The rear wall of a 1.5 mm sheet cover beside a machine cabinet must be tied to the cabinet, so that it can't spring away when someone leans on it; the cover's weight rests elsewhere. Taking the cabinet's side face and the wall's inner face as datums, the wall starts 2 mm out from the side face, and an M5 thread in the cabinet's post, square to the side face, lies 15 mm in front of the wall; its screw has a head of 9.5 mm and is driven from inside the cover. The tie becomes part of the cover before painting, has to allow for the errors of a welded frame and folded sheet, and is needed 80 times a year, for left and right covers in equal numbers.

An angle joins the two faces with a single bend: 2 mm DC01, laser cut, folded, tumbled, then welded to the cover and coated with it.

One leg, 35 mm long, lies on the wall's inner face and overlaps it by 33 mm, which gives the weld its length. The other, 25 mm long, lies flat on the cabinet's side. Its hole is 15 mm from the wall, so 8 mm remain between the screw's head and the welded leg, and 10 mm of sheet lie beyond the hole's centre.

The hole is 6.5 mm for an M5 screw. That lets the cover sit up to 0.75 mm off in height or depth without forcing the wall.

The tab is 60 mm high with the hole at half height. Being the same above and below, it can be turned over, and one part fits left and right.

CAD program (CadQuery, mm):

```python
"""Cover tab. Ties the rear wall of the wing's cover to a post of the cage."""

import cadquery as cq

CAGE = 30
TAB_H = 60
TAB_FOOT = 35
TAB_HOLE = CAGE / 2
LEDGE_T = 2

# Sheet bent along a path, its inside radius equal to its thickness
part = (
    cq.Workplane("XY")
    .polyline([
        (0, TAB_HOLE + 10),
        (0, 0),
        (TAB_FOOT, 0),
        (TAB_FOOT, LEDGE_T),
        (LEDGE_T, LEDGE_T),
        (LEDGE_T, TAB_HOLE + 10),
    ])
    .close()
    .extrude(TAB_H / 2, both=True)
)
part = part.edges("|Z").edges("<X and <Y").fillet(2 * LEDGE_T)
part = part.edges(cq.selectors.NearestToPointSelector((LEDGE_T, LEDGE_T, 0))).fillet(LEDGE_T)

hole = cq.Workplane("YZ").center(TAB_HOLE, 0).circle(6.5 / 2).extrude(LEDGE_T)

result = part.cut(hole)
```
